This is the roof of a drone's centre frame. It steadies the main shaft's upper bearing and carries the avionics. Positions in mm from the shaft's axis, seen from above with x to the right and y up the page. Twenty are needed a year.
- Bearing block below: 25 mm spigot at the centre, three M3 on a 32 mm circle, the first at +y. It pushes sideways with up to 250 N.
- M3 screws (2.9 mm tapping screws for the covers): gearboxes (±78.5,±62.9), (±62.9,±78.5); arm clamps (±166.2,±143.5), (±143.5,±166.2); covers (±100,±166.5).
- Fuel filler necks, 26 mm, pass through at (112,-62) and (-112,62); their 28 mm flanges must be held down.
- Four snap-in damping balls, 7 mm necks grooved for 1.5 mm sheet: (±33,-67), (±33,-113).
- Speed sensor M5 at (0,24); antenna M5 at (86.3,86.3).
- Eight engine screws lie below round (0,-55): four on a 50 mm circle, the first at +y, and four at (±13,-47.5) and (±13,-62.5); a key must reach them from above.
- Servo leads pass down near (-45,-142).

The damping balls' grooves call for 1.5 mm sheet, and that is enough for the bearing: 250 N on a 25 mm pilot is 250 / (25 x 1.5) = 6.7 MPa. I choose 7075-T6, laser-cut and anodised, with the pilot reamed afterwards so that the shaft stands true.

The outline is a 344 mm square with cut corners that follow the arm-clamp screws. Between the fixings the sheet is opened into windows with 6 mm corner radii, which leaves a web from the bearing out to the gearbox screws on each diagonal. One window lies over the engine's screws, so the key goes straight down once the avionics are unclipped from their damping balls. Another, 26 x 32 mm, takes the leads and has straight sides for a rubber edging.

The filler holes are 26.5 mm. The necks pass with 0.25 mm all round, and the plate still covers 0.75 mm of each flange.

CAD program (build123d, mm):

```python
"""Top plate."""

import math
from build123d import *

OUTPUT_R = 89  # centre to each output shaft
CLEAR = {2.5: 2.7, 3: 3.4, 4: 4.5, 5: 5.5}
FRAME_HALF, FRAME_CORNER = 172, 28
PLATE = 1.5
WINDOW_R, WINDOW_TO = 6, 163  # the windows' corner radius, and how far out in x and y they reach
POST_R = 219
POST_SCREW_Y = 16
COVER_SCREWS = [(x, -166.5) for x in (-100, 100)]
FILLER = (112, -62)
FILLER_D = 26
BOX_Y = -90
DAMPERS = [(x, y) for x in (-33, 33) for y in (-23, 23)]
DAMPER_NECK = 7
ANTENNA_R = 122
MAGNET_R = 24
BLOCK_PILOT, BLOCK_SCREW_R = 25, 16
IDLER_TRAVEL = 8
CASE_SCREW = 11


def sin(degrees):
    return math.sin(math.radians(degrees))


def cos(degrees):
    return math.cos(math.radians(degrees))


def polar(r, angle):
    return r * cos(angle), r * sin(angle)


def around(r, count, start=0):
    return [polar(r, start + 360 * i / count) for i in range(count)]


def swung(points, angle):
    return [(x * cos(angle) - y * sin(angle), x * sin(angle) + y * cos(angle)) for x, y in points]


def shifted(points, dx, dy):
    return [(x + dx, y + dy) for x, y in points]


def rounded(corners, radius):
    with BuildSketch() as outline:
        make_face(Wire.make_polygon(corners).edges())
        fillet(outline.vertices(), radius)
    face = outline.sketch.face()
    return face if face.normal_at().Z > 0 else -face


def oblong(x0, x1, y0, y1):
    return [(x0, y0), (x1, y0), (x1, y1), (x0, y1)]


CASE_SCREWS = [(x, y) for x in (-CASE_SCREW, CASE_SCREW) for y in (-CASE_SCREW, CASE_SCREW)]
ARM_ANGLES = [45 + 90 * k for k in range(4)]
ROOF_SCREWS = [p for a in ARM_ANGLES for p in swung(shifted(CASE_SCREWS[2:], OUTPUT_R, 0), a)]
POST_SCREWS = [p for a in ARM_ANGLES for p in swung([(POST_R, -POST_SCREW_Y), (POST_R, POST_SCREW_Y)], a)]
BLOCK_SCREWS = around(BLOCK_SCREW_R, 3, 90)
ROOF_WAY = oblong(-58, -32, -158, -126)


def both(points):
    return [*points, *swung(points, 180)]


def frame_outline():
    side = [(FRAME_HALF, FRAME_CORNER - FRAME_HALF), (FRAME_HALF, FRAME_HALF - FRAME_CORNER)]
    return rounded([p for a in (0, 90, 180, 270) for p in swung(side, a)], 3)


def plate(outline, windows, round_holes, slots, thickness):
    with BuildPart() as sheet:
        faces = [rounded(w, WINDOW_R) for w in windows]
        with BuildSketch() as flat:
            add(outline)
            for face in faces:
                add(face, mode=Mode.SUBTRACT)
            for d, points in round_holes:
                with Locations(*points):
                    Circle(d / 2, mode=Mode.SUBTRACT)
            for at in slots:
                with Locations(at):
                    SlotCenterToCenter(IDLER_TRAVEL, CLEAR[4], rotation=45, mode=Mode.SUBTRACT)
        extrude(flat.sketch, thickness)
    return sheet.part


rim, corner = WINDOW_TO, WINDOW_TO - 11
over_tank = [(94, 83), (rim, corner), (rim, -corner), (130, -119), (130, -44), (94, -44)]
inner = [(24, -8), (66, -50), (86, -50), (86, 50), (66, 50), (24, 8)]
windows = [swung(w, a) for a in (0, 180) for w in (over_tank, inner, [(92, -81), (124, -81), (124, -113)])]
windows += [[(83, 94), (corner, rim), (-corner, rim), (-83, 94)], [(-16, 32), (16, 32), (50, 66), (50, 86), (-50, 86), (-50, 66)]]
windows += [oblong(-25, 25, -rim, -96), [(41, -94), (83, -94), (corner, -rim), (41, -rim)], oblong(-80, -41, -118, -94), ROOF_WAY, oblong(-120, -68, -rim, -133)]
windows += [[(-24, -88), (24, -88), (24, -66), (32, -50), (0, -20), (-32, -50), (-24, -66)]]  # over the screws of the power unit

result = plate(frame_outline(), windows, [
    (CLEAR[3], ROOF_SCREWS + POST_SCREWS + BLOCK_SCREWS + both(COVER_SCREWS)), (BLOCK_PILOT, [(0, 0)]),
    (FILLER_D + 0.5, both([FILLER])), (DAMPER_NECK, shifted(DAMPERS, 0, BOX_Y)),
    (CLEAR[5], [(0, MAGNET_R), polar(ANTENNA_R, 45)])], [], PLATE)
```
